A screw jack's upper bearing sits in a cap bolted to the housing. The distance between cap and housing sets the play of two taper roller bearings, and this part sets that distance.
- Below it: the housing's flat rim, 90 mm outside and 69.4 mm inside.
- Above it: the cap's flange, 92 mm across. The cap's 67.93 mm spigot passes through and carries its own O-ring further down.
- Six M6 screws on an 80 mm circle pass through, each pressing with at most about 10 kN.
- Thickness: measured for each jack on a trial fit, nominally 0.8 mm. Some jacks will need more.
- Both faces must be flat and parallel, so that the bearing is not tilted.
- It does not move in use. Indoors, with coolant mist.
- Yearly need: 600.

Each jack needs its own thickness, so the part is a blank that can be finished after measuring. It is laser cut from 1.5 mm DC01 sheet and ground to size. That leaves 0.7 mm above the nominal 0.8 mm for jacks that need a thicker one, and grinding makes the faces flat and parallel.

One full ring supports the cap all the way round. Its 90 mm outside matches the housing's rim and stays 1 mm inside the cap's edge. The 68.5 mm bore clears the spigot by about 0.3 mm a side, so the spigot alone centres the cap. The six holes are 6.6 mm, normal clearance for M6.

About 2,370 mm² of face bears on the rim. Six screws at 10 kN give 60,000 / 2,370 = 25 MPa, so soft sheet steel keeps its thickness. The O-ring does the sealing, and the shim needs no coating or gasket for that.

CAD program (OpenSCAD, mm):

```openscad
// Cap shim.

$fn = 180;

SHIM = 0.8;
BODY = 90;
TOP_BORE = 68;
CAP_CIRCLE = 80;
CLEAR = 6.6;  // clearance hole for M6

eps = 0.01;

module circle_of(d, count, start = 0) {
    for (k = [0 : count - 1])
        rotate([0, 0, start + 360 * k / count])
            translate([d / 2, 0, 0])
                children();
}

difference() {
    cylinder(d = BODY, h = SHIM);

    translate([0, 0, -eps])
        cylinder(r = TOP_BORE / 2 + 0.25, h = SHIM + 2 * eps);

    circle_of(CAP_CIRCLE, 6)
        translate([0, 0, -eps])
            cylinder(d = CLEAR, h = SHIM + 2 * eps);
}
```
